A steering rack, 19.92 mm in diameter, slides through a housing and needs a bearing at each end. From the rack's middle, the housing's end face is at 30 mm and its bore is 26 mm; the pinion's teeth reach out to 14.25 mm. With the steering centred, a ball socket screwed to the rack's end has its face at 95 mm, and the rack may travel 35 mm before it is stopped. A rubber bellows of 30 mm bore, starting at 32 mm, must be clipped on over 7 mm. Air must pass between the two bellows as the rack moves. The servo can push with 2.2 kN against the stop. Grease only at assembly. 300 a year.

One turned piece can be bearing, stop and bellows seat. Phosphor bronze runs well on a steel rack with little grease and bears the knocks of the stop.

- **Inner end:** it starts at 17 mm, 2.75 mm clear of the pinion's teeth. A seat of 26.06 mm is pressed into the housing.
- **Outer end:** a 30 mm sleeve shoulders on the housing and carries the bellows. Its end lies at 60 mm, so the socket meets it after exactly 35 mm. At 2.2 kN the end face sees about 7 MPa.
- **Bore:** 20 mm over 43 mm of length, with 0.08 mm of clearance as turned. Pressing the seat, 0.06 mm oversize, into the aluminium housing closes the bore there by about 0.03 mm. That leaves about 0.05 mm, and the rack still slides freely.

A groove 3 mm wide and 1.2 mm deep runs the full length of the bore and lets the air through. Seat and bore are turned in one chucking, so they are concentric. The groove is broached.

CAD program (OpenSCAD, mm):

```openscad
// Rack guide.

$fn = 96;

RACK_D = 20;
RACK_HALF = 95;
RACK_TRAVEL = 35;
HOUSING_Y = 30;
GUIDE_D = 26;

GUIDE_END = RACK_HALF - RACK_TRAVEL;
GUIDE_ROOT = 17;
BREATHER = [3, 11.2];  // a groove in each guide lets the air from one bellows to the other

r = GUIDE_D / 2 + 0.03;
bore = RACK_D / 2;
eps = 0.01;

difference() {
    rotate_extrude()
        polygon([
            [bore + 0.5, GUIDE_ROOT],
            [r - 0.5, GUIDE_ROOT],
            [r, GUIDE_ROOT + 1],
            [r, HOUSING_Y],
            [15, HOUSING_Y],
            [15, GUIDE_END - 0.5],
            [14.5, GUIDE_END],
            [bore + 0.5, GUIDE_END],
            [bore, GUIDE_END - 0.5],
            [bore, GUIDE_ROOT + 0.5]
        ]);
    translate([0, -BREATHER[0] / 2, GUIDE_ROOT - eps])
        cube([BREATHER[1], BREATHER[0], GUIDE_END - GUIDE_ROOT + 2 * eps]);
}
```
